Four short legs raise the two instrument-carrying rails of a vineyard robot above its platform. Each leg stands on a steel foot plate, over the plate's 8 mm vent hole, and is joined to the underside of a rail 118 mm higher. The rail is 40 mm wide with 4 mm corner radii. The foot plate is bolted down fore and aft of the leg, 41 mm from its centre, with M8 bolts on 24 mm washers that a spanner must reach. On a cross slope the instruments push sideways with 104 N on each rail, up to 627 mm above the foot plate, and each rail has two legs. The legs stand outdoors, and 80 are used a year.

Each rail's push gives 104 N × 627 mm = 65 N m at the feet, so about 33 N m a leg. A square tube of 30 × 30 × 2 mm, with its rounded corners, has a section modulus of 1,810 mm³ and sees 18 MPa. Strength would allow less, but 2 mm of wall welds without burning through.

The neighbours settle the outside. The rail's flat underside is 32 mm wide between its corners, and a 30 mm tube stands wholly on it, with free surface for fillet welds fore and aft. At the foot it leaves 14 mm to each washer, enough for weld and spanner.

The leg is sawn square at both ends to 118 mm from S235 tube and welded to rail and foot plate. It needs no holes or bends, so a saw stop is all the tooling for the year's batch.

The part in build123d (millimetres):

```python
"""Post."""

from build123d import *

thin_t = 2
plate_t = 5
thick_t = 6
hull_top = 309
rim_top = hull_top + thick_t
deck_plate_z = rim_top + thin_t
platform_z = deck_plate_z + plate_t
tube_t = 2
post = 30
post_z = platform_z + plate_t
rail_z = 445
CUT = Mode.SUBTRACT
w = post
h = post
length = rail_z - post_z
t = tube_t

with BuildPart() as p:
    with BuildSketch():
        RectangleRounded(w, h, 2 * t)
        RectangleRounded(w - 2 * t, h - 2 * t, t, mode=CUT)
    extrude(amount=length)

result = p.part
```
